Above three lying bottles, a board closes the top of their rack and supports one end of a glass ledge. Datum: the rack's front and the floor that it stands on.

- It fits between two upright cheeks, 336 mm apart, 200 deep and 184 high, and finishes level with them.
- Each cheek holds it by two 6 mm dowels at depths 25 and 175, height 176.5, which reach 16 mm into its ends.
- A sloping front panel is glued to its underside, from depth 40 to 49.
- The ledge lies on it from depth 68 back, with 4 kg of glasses at most.
- Spilt drink gets wiped off it.
- One a cabinet, 200 a year.

Strength asks for very little. The full 40 N at mid-span gives 40 × 336 / 4 over 200 × 15² / 6, about 0.45 N/mm². The dowels ask for more: a 6 mm bore in the end of a 15 mm board leaves 4.5 mm above and below, while a 9 mm board would keep only 1.5 and could burst when the dowel is driven.

So it is 15 mm plywood, 336 by 200, with its faces left plain: the ledge needs a flat seat and the front panel a flat glue face. The bores go 17 deep, 1 mm past the dowel for glue. They sit in the middle of the thickness, so the board can be fitted either way up.

It is sawn from sheet, bored at both ends in a jig, and painted so that spills wipe off.

CAD program (CadQuery, mm):

```python
"""Rack top. Origin: midway between the cheeks, at the rack's front, in the middle of the board's thickness (176.5 above the floor under the rack); y runs back."""

import cadquery as cq

RACK_W = 366
RACK_D = 200
RACK_T = 15
RACK_IN = RACK_W - 2 * RACK_T
RACK_DOWEL_D = 6
RACK_EDGE_BORE = 17
RACK_TOP_DOWELS = (25, RACK_D - 25)

dowels = (
    cq.Workplane("YZ", origin=(-RACK_IN / 2, 0, 0))
    .pushPoints([(y, 0) for y in RACK_TOP_DOWELS])
    .circle(RACK_DOWEL_D / 2)
    .extrude(RACK_EDGE_BORE)
)

result = (
    cq.Workplane("XY")
    .box(RACK_IN, RACK_D, RACK_T, centered=(True, False, True))
    .cut(dowels)
    .cut(dowels.mirror("YZ"))
)
```
